- Fixed foot of a cleanroom robot arm; it houses the shoulder motor. 1,000 a year.
- Datum: shoulder axis and mounting face; x runs backward.
- Pedestal, 220 x 200 mm: M8 bolts at x −45 and 105, 75 mm to each side; 6 mm dowels at x −45, 60 mm to each side.
- Joint ring on top, at 162 mm: 132 mm across, 105.9 mm spigot, eight M5 on a 120 mm circle.
- Motor hanging from that ring: 104 mm across corners, down to 39 mm; it enters from above.
- Two M8 stop bolts on top: x 69, 35 mm to each side.
- Conduit at x 106: its 36 mm hexagon nut passes through the top; four M4 at x 96 and 114, 48 mm to each side.
- Rear panel 115 x 145 x 2 mm, six M4, gasketed; a wiring tray draws out behind it.
- Bottom plate 164 x 94 x 3 mm with round ends, six M3; it lies 0.5 mm above the mounting face.
- Three bare-metal earth points inside; one M4 earth screw outside, in the foot's rear face at y −68, 5 mm up.
- Loads: 137 N m about the axis, about 126 N m tilting.

The ring needs a stiff, bored seat above a hollow room, so I cast the base in A356 by gravity. It lies on its side, parted on the centre plane with 1° of draft. A sand core forms the room and is held through the top, bottom and rear openings.

The top bore is 106 mm, which passes the 104 mm motor. The 120 mm column widens to a 132 mm rim under the ring. Side walls are 6 mm; the roof is 10 mm, to give the M8 stop bolts thread. The 44 mm conduit hole clears the nut's corners, 41.6 mm across.

Twisting puts 137 / (4 × 0.106) = 323 N of shear on each foot bolt, which is light. Spot faces leave 8.5 mm under the bolt heads.

The rear panel seats on metal in a 2 mm recess. A further 0.8 mm step around the window sets the gasket's squeeze. A milled, unpainted rib inside takes the earth screws.

The part in build123d (millimetres):

```python
"""Base."""

import math
from collections import namedtuple
from functools import cache
from build123d import *

EDGE = 0.5  # lead-in chamfers and broken edges
STOCK = 1.5  # machining stock on castings
CORE_R = 3
PITCH = {3: 0.5, 4: 0.7, 5: 0.8, 6: 1, 8: 1.25}
CLEAR = {3: 3.4, 4: 4.5, 5: 5.5, 6: 6.6, 8: 9}
GASKET_SET = 0.8
GASKET_W = 4
Holes = namedtuple("Holes", "way level at d depth kind through", defaults=("drill", False))  # kind: drill, flat, sink, ream or tap


def polar(r, angle):
    return r * math.cos(math.radians(angle)), r * math.sin(math.radians(angle))


def circle_of(pcd, count, start=0, x=0):
    return [(x + u, v) for u, v in (polar(pcd / 2, start + 360 * k / count) for k in range(count))]


def both_sides(*points):
    return [(x, side * y) for x, y in points for side in (-1, 1)]


FOOT_FRONT, FOOT_HALF, FOOT_T, FOOT_CORNER, FOOT_BLEND = -61, 90, 10, 11, 4
BOLT_X, BOLT_SQUARE, SPOT_D, SPOT_Z, DOWEL_Y = -45, 150, 21, 8.5, 60
COLUMN_R, BOX_FRONT, BOX_HALF, BOX_CORNER, BOX_EDGE, REAR_X, BASE_TOP_Z = 60, -40, 63, 36, 5, 135, 162
RIM_R, RIM_Z, RIM_TAPER, BASE_DRAFT = 66, 143, 9, 1
BASE_WALL, BASE_ROOF, BASE_BORE, REAR_WALL = 6, 10, 106, 16
REAR_RECESS, REAR_HALF, REAR_LOW_Z, REAR_HIGH_Z, REAR_CORNER = 2, 58, 12, 158, 7
WINDOW_HALF, WINDOW_LOW_Z, WINDOW_HIGH_Z = 45, 19, 149
BOTTOM_SPAN = 70
BOTTOM_WINDOW = 72
BOTTOM_W = 94
BOTTOM_RECESS = 3.5
BOTTOM_PCD = 83
CONDUIT_X = 106
CONDUIT_HOLE = 44
Stop = namedtuple("Stop", "d high screw spacer")  # a urethane sleeve on a cap screw, which is drawn tight on a steel spacer
STOP_1 = Stop(17, 15, 8, 6)
REAR_PANEL_X = REAR_X - REAR_RECESS
FOOT_BOLTS = Holes("-Z", 0, both_sides((BOLT_X, BOLT_SQUARE / 2), (BOLT_X + BOLT_SQUARE, BOLT_SQUARE / 2)), CLEAR[8], FOOT_T + 1, through=True)
FOOT_SPOTS = Holes("+Z", FOOT_T + 2 * FOOT_BLEND, FOOT_BOLTS.at, SPOT_D, FOOT_T + 2 * FOOT_BLEND - SPOT_Z, "flat")
FOOT_DOWELS = Holes("-Z", 0, both_sides((BOLT_X, DOWEL_Y)), 6, FOOT_T + 1, "ream", True)
RING_TAPS = Holes("+Z", BASE_TOP_Z, circle_of(120, 8, 22.5), 5, 11, "tap")
BASE_STOP_TAPS = Holes("+Z", BASE_TOP_Z, both_sides((69, 35)), STOP_1.screw, BASE_ROOF, "tap", True)
CONDUIT_TAPS = Holes("+Z", BASE_TOP_Z, both_sides((CONDUIT_X - 10, 48), (CONDUIT_X + 8, 48)), 4, BASE_ROOF, "tap", True)
REAR_TAPS = Holes("+X", REAR_PANEL_X, [(y, z) for y in (-52, 52) for z in (21, 86, 151)], 4, 9.5, "tap")
ZERO_MARK = Holes("-X", -RIM_R, [(0, 153)], 4, 2, "sink")
EARTH_TAP = Holes("+X", REAR_X, [(-68, FOOT_T / 2)], 4, 8.5, "tap")
EARTH_X, EARTH_Y, EARTH_RIB_T, EARTH_RIB_Y, EARTH_RIB_Z, EARTH_SEAT = 105, 37.5, 8, 32, (96, 142), 14  # a rib behind the rear window, milled and left bare
EARTH_RIB_TAPS = Holes("+X", EARTH_X, [(EARTH_Y, z) for z in (104, 119, 134)], 4, EARTH_RIB_T, "tap", True)
BOTTOM_TAPS = Holes("-Z", BOTTOM_RECESS, [(-BOTTOM_PCD / 2, 0), (BOTTOM_SPAN + BOTTOM_PCD / 2, 0), *both_sides((0, BOTTOM_PCD / 2), (BOTTOM_SPAN, BOTTOM_PCD / 2))], 3, FOOT_T - BOTTOM_RECESS, "tap", True)
UP = (Align.CENTER, Align.CENTER, Align.MIN)
DOWN = (Align.CENTER, Align.CENTER, Align.MAX)
CUT = Mode.SUBTRACT
WAYS = {"+Z": (0, 0, 1), "-Z": (0, 0, -1), "+X": (1, 0, 0), "-X": (-1, 0, 0), "+Y": (0, 1, 0), "-Y": (0, -1, 0)}


def tan(angle):
    return math.tan(math.radians(angle))


def mouths(holes):
    """Where the holes begin."""
    k = "XYZ".index(holes.way[1])
    return [(*p[:k], holes.level, *p[k:]) for p in holes.at]


def seats(holes, lift=0):
    """A place at each hole, looking out of it, lift above its mouth."""
    return [Plane(p, z_dir=WAYS[holes.way]).offset(lift).location for p in mouths(holes)]


def drill(*patterns):
    """Cuts holes. A blind thread has its core hole three pitches deeper."""
    for holes in patterns:
        with Locations(*seats(holes)):
            if holes.kind == "sink":
                Cone(holes.d / 2 - holes.depth, holes.d / 2, holes.depth, align=DOWN, mode=CUT)
                continue
            Cylinder(holes.d / 2, holes.depth, align=DOWN, mode=CUT)
            if holes.kind == "tap" and not holes.through:
                Cylinder((holes.d - PITCH[holes.d]) / 2, holes.depth + 3 * PITCH[holes.d], align=DOWN, mode=CUT)


def rod(d, z0, z1, mode=Mode.ADD, at=((0, 0),)):
    with Locations(*[(x, y, min(z0, z1)) for x, y in at]):
        Cylinder(d / 2, abs(z1 - z0), align=UP, mode=mode)


def chamfered(outline):
    """An outline whose corners (r, z, c) are broken by c."""
    points = []
    for before, corner, after in zip([outline[-1], *outline], outline, [*outline[1:], outline[0]]):
        for other in (before, after) if len(corner) == 3 else ():
            step = corner[2] / math.dist(corner[:2], other[:2])
            points.append(tuple(a + (b - a) * step for a, b in zip(corner[:2], other[:2])))
        points += [corner] * (len(corner) == 2)
    return points


def turned(outline, mode=Mode.ADD, x=0):
    """Revolves a closed outline (r, z) about the upright at x."""
    with BuildSketch(Plane.XZ) as section:
        Polygon(*[(x + r, z) for r, z in chamfered(outline)], align=None)
    revolve(section.sketch, Axis((x, 0, 0), (0, 0, 1)), mode=mode)


def raised(flat, z0, z1, draft=0, mode=Mode.ADD):
    """Extrudes a sketch from z0 to z1; it narrows on the way by the draft."""
    face = flat.face() if flat.face().normal_at().Z > 0 else -flat.face()
    prism = extrude(face, abs(z1 - z0), taper=draft, mode=Mode.PRIVATE)
    add((prism if prism.center().Z * (z1 - z0) > 0 else prism.mirror(Plane.XY)).moved(Pos(0, 0, z0)), mode=mode)


def pad(x0, x1, y0, y1, r):
    with BuildSketch() as flat:
        with Locations(((x0 + x1) / 2, (y0 + y1) / 2)):
            RectangleRounded(x1 - x0, y1 - y0, r)
    return flat.sketch


def creases(part, least=8, among=()):
    """The edges, of all or among those given, at which a part's skin turns by more than that angle."""
    faces = [(face, face.edges()) for face in part.faces()]
    return [e for e in among or part.edges() if len(met := [face.normal_at(e @ 0.5) for face, edges in faces if e in edges]) == 2 and met[0].get_angle(met[1]) > least]


def outer_face(part, way):
    """The face that lies furthest that way."""
    return part.faces().sort_by(Axis((0, 0, 0), WAYS[way]))[-1]


def square_edges(part, *ways):
    """The outlines of the outer faces that lie those ways, less their blunt edges."""
    outlines = [e for way in ways for e in outer_face(part, way).outer_wire().edges()]
    return creases(part, 60, [e for e in part.edges() if e in outlines])


def base_plan(inset, rear):
    with BuildSketch() as plan:
        with Locations(((BOX_FRONT + inset + rear) / 2, 0)):
            Rectangle(rear - BOX_FRONT - inset, 2 * (BOX_HALF - inset))
        fillet(plan.vertices().group_by(Axis.X)[0], BOX_CORNER - inset)
        Circle(COLUMN_R - inset)
        fillet([v for v in plan.vertices() if abs(math.hypot(v.X, v.Y) - COLUMN_R + inset) < 0.01 and BOX_FRONT < v.X < 0], COLUMN_R / 2)
    return plan.sketch


@cache
def base_skin():
    """The outside as cast, parted at y = 0, with stock on top, bottom and rear."""
    lean, back = FOOT_HALF * tan(BASE_DRAFT), REAR_X + 4 * STOCK
    top, low = BASE_TOP_Z + STOCK + 0.5, -STOCK - lean
    with BuildPart() as skin:
        with BuildSketch(Plane.YZ.offset(2 * FOOT_FRONT)) as section:
            Polygon((-BOX_HALF, low), (BOX_HALF, low), (BOX_HALF, top - BOX_HALF * tan(BASE_DRAFT)), (0, top), (-BOX_HALF, top - BOX_HALF * tan(BASE_DRAFT)), align=None)
            fillet(section.vertices().group_by(Axis.Y)[1], BOX_EDGE)
        extrude(amount=back - 2 * FOOT_FRONT)
        raised(base_plan(0, back), low, top + 1, mode=Mode.INTERSECT)
        with BuildSketch(Plane.YZ.offset(2 * FOOT_FRONT)):
            Polygon((-FOOT_HALF, low), (FOOT_HALF, low), (FOOT_HALF, FOOT_T), (0, FOOT_T + lean), (-FOOT_HALF, FOOT_T), align=None)
        extrude(amount=back - 2 * FOOT_FRONT)
        fillet([e for e in skin.edges() if FOOT_T + 0.1 < e.center().Z < FOOT_T + lean - 0.01 and FOOT_FRONT < e.center().X < back - 1], FOOT_BLEND)
        with BuildSketch(Plane.XY.offset(low)) as plan:
            Polygon((FOOT_FRONT, 0), (FOOT_FRONT + lean, -FOOT_HALF), (REAR_X + 1, -FOOT_HALF), (REAR_X + 1 + lean, 0), (REAR_X + 1, FOOT_HALF), (FOOT_FRONT + lean, FOOT_HALF), align=None)
            fillet([v for v in plan.vertices() if v.Y], FOOT_CORNER)
        extrude(amount=top - low, mode=Mode.INTERSECT)
        turned([(0, RIM_Z - RIM_TAPER), (COLUMN_R - 1, RIM_Z - RIM_TAPER), (RIM_R, RIM_Z), (RIM_R, top), (0, top)])
        with BuildSketch(Plane.YZ.offset(2 * FOOT_FRONT)):  # draft on the stock of both faces
            Polygon(*[(y * FOOT_HALF, z) for y, z in ((-2, low + 2 * lean), (0, low), (2, low + 2 * lean), (2, top - 2 * lean), (0, top), (-2, top - 2 * lean))], align=None)
        extrude(amount=back - 2 * FOOT_FRONT, mode=Mode.INTERSECT)
    return skin.part


def window_plan(grow=0):
    return pad(-WINDOW_HALF - grow, WINDOW_HALF + grow, WINDOW_LOW_Z - grow, WINDOW_HIGH_Z + grow, 5 + grow)


def round_core(core):
    """Rounds every sharp edge of a sand core, so that the casting has no sharp inside corner."""
    fillet(creases(core.part), CORE_R)


@cache
def base_core(prints=12):
    """The room for motor and cables, with its openings at top, bottom and rear"""
    with BuildPart() as core:
        raised(base_plan(BASE_WALL, REAR_X - REAR_WALL), FOOT_T, BASE_TOP_Z - BASE_ROOF)
        fillet(core.edges().filter_by(Axis.Z).group_by(Axis.X)[-1], 4)
        rod(2 * RIM_R + 2, RIM_Z + 1, BASE_TOP_Z, CUT)
        with Locations((EARTH_X - EARTH_RIB_T, EARTH_RIB_Y, EARTH_RIB_Z[0])):
            Box(EARTH_RIB_T + STOCK, BOX_HALF, EARTH_RIB_Z[1] - EARTH_RIB_Z[0], align=Align.MIN, mode=CUT)
        round_core(core)
        rod(BASE_BORE - 2 * STOCK, RIM_Z, BASE_TOP_Z + prints)
        with BuildSketch(Plane.XY.offset(-prints)):
            SlotCenterPoint((BOTTOM_SPAN / 2, 0), (0, 0), BOTTOM_WINDOW)
        extrude(amount=prints + FOOT_T + 1)
        with BuildSketch(Plane.YZ.offset(REAR_X - REAR_WALL - 1)):
            add(window_plan())
        extrude(amount=REAR_WALL + prints)
    return core.part


def rear_plan(inset=0):
    return pad(-REAR_HALF + inset, REAR_HALF - inset, REAR_LOW_Z + inset, REAR_HIGH_Z - inset, REAR_CORNER - inset)


BASE_HOLES = FOOT_BOLTS, FOOT_DOWELS, BOTTOM_TAPS, EARTH_RIB_TAPS, FOOT_SPOTS, RING_TAPS, BASE_STOP_TAPS, CONDUIT_TAPS, REAR_TAPS, EARTH_TAP, ZERO_MARK


@cache
def base_faced():
    """The outside, with foot, top and rear milled."""
    with BuildPart() as base:
        add(base_skin())
        with Locations((REAR_X, 0, 0)):
            Box(2 * REAR_X, 4 * FOOT_HALF, BASE_TOP_Z, align=(Align.MAX, Align.CENTER, Align.MIN), mode=Mode.INTERSECT)
    return base.part


def seat(d, mouth, floor, x=0):
    """A bored seat with its lead-in."""
    inward = math.copysign(EDGE, floor - mouth)
    turned([(0, mouth), (d / 2 + EDGE, mouth), (d / 2, mouth + inward), (d / 2, floor), (0, floor)], CUT, x)


with BuildPart() as base:
    add(base_faced())
    chamfer(square_edges(base.part, "-Z", "+Z", "+X"), EDGE)
    add(base_core(), mode=CUT)
    turned([(0, RIM_Z), (BASE_BORE / 2, RIM_Z), (BASE_BORE / 2, BASE_TOP_Z - EDGE), (BASE_BORE / 2 + EDGE, BASE_TOP_Z), (0, BASE_TOP_Z)], CUT)
    seat(CONDUIT_HOLE, BASE_TOP_Z, WINDOW_HIGH_Z - 1, CONDUIT_X)
    with BuildSketch():
        SlotCenterPoint((BOTTOM_SPAN / 2, 0), (0, 0), BOTTOM_W + 1)
    extrude(amount=BOTTOM_RECESS, mode=CUT)
    with BuildSketch(Plane.YZ.offset(REAR_PANEL_X)):
        add(rear_plan())
    extrude(amount=REAR_RECESS, mode=CUT)
    chamfer([e for way in ("-Z", "+X") for e in outer_face(base.part, way).inner_wires()[0].edges()], EDGE)  # mouths of both recesses
    with BuildSketch(Plane.YZ.offset(REAR_PANEL_X)):  # the panel seats on metal, and this step sets the gasket's squeeze
        add(window_plan(GASKET_W))
    extrude(amount=-GASKET_SET, mode=CUT)
    with BuildSketch(Plane.YZ.offset(EARTH_X)):  # seat of the earth lugs
        with Locations((EARTH_Y, sum(EARTH_RIB_Z) / 2)):
            SlotCenterToCenter(EARTH_RIB_Z[1] - EARTH_RIB_Z[0] - 4, EARTH_SEAT, rotation=90)
    extrude(amount=STOCK, mode=CUT)
    drill(*BASE_HOLES)

result = base.part
```
